Small job, big number: 14,000 a year, seven on each children's bike. These hold the brake hose (5 mm) and the gear cable's housing (4 mm) along the outside of the frame.

The lines are tied on with ordinary nylon ties, up to 4.8 mm wide and 1.3 mm thick, so that a mechanic can replace them. The same guide has to sit on round tubes of 30 and 32 mm and on flat-sided stays, some of which offer only a 12 mm edge with 4 mm corner radii. All are 6061 aluminium and get heat treated and painted as one frame. When the bar swings right round, the hoses go taut; allow for a 100 N tug on one guide. Nothing sharp, please, as knees and hoses brush past.

At 14,000 a year an extruded bar sawn into slices is the cheapest route: one small die, though a hollow one with a mandrel, as the slot is closed all round, and only a saw cut for each guide. The alloy is 6061, so the slice can be welded to the frame and aged with it.

The section is a low bridge, 18 mm long at the foot and 7.5 mm high, with sloping ends rounded to 3.5 mm. Its long foot lies along the tube. Each slice is 9 mm wide. That leaves under 0.7 mm of gap at the sides on a 30 mm tube, and under 0.9 mm on the stay's rounded edge, for the weld to fill.

The tie goes through a slot 8 mm long and 3.5 mm high, and round the line beside it. Above the slot 2.15 mm of metal remains. Under a 100 N tug that strip sees about 14 MPa. Tumbling takes off the saw's burrs before welding.

CAD program (OpenSCAD, mm):

```openscad
// Cable guide.

$fn = 96;

GUIDE_W = 9;

base_w = 18;
top_w = 12;
guide_h = 7.5;
fillet_r = 3.5;

slot_l = 8;
slot_d = 3.5;
slot_y = 3.6;

eps = 0.01;

module slot() {
    translate([0, slot_y, 0])
        linear_extrude(height = GUIDE_W + 2 * eps, center = true)
            hull()
                for (x = [-1, 1] * (slot_l - slot_d) / 2)
                    translate([x, 0]) circle(d = slot_d);
}

// Trapezoid with rounded top corners
module profile() {
    lean = atan((base_w - top_w) / 2 / guide_h);
    cx = top_w / 2 - fillet_r * tan((90 - lean) / 2);
    cy = guide_h - fillet_r;
    steps = 24;
    arc = [for (i = [0 : steps])
        let (a = lean + (90 - lean) * i / steps)
        [cx + fillet_r * cos(a), cy + fillet_r * sin(a)]];

    polygon(concat(
        [[-base_w / 2, 0], [base_w / 2, 0]],
        arc,
        [for (i = [steps : -1 : 0]) [-arc[i][0], arc[i][1]]]
    ));
}

difference() {
    linear_extrude(height = GUIDE_W, center = true) profile();
    slot();
}
```
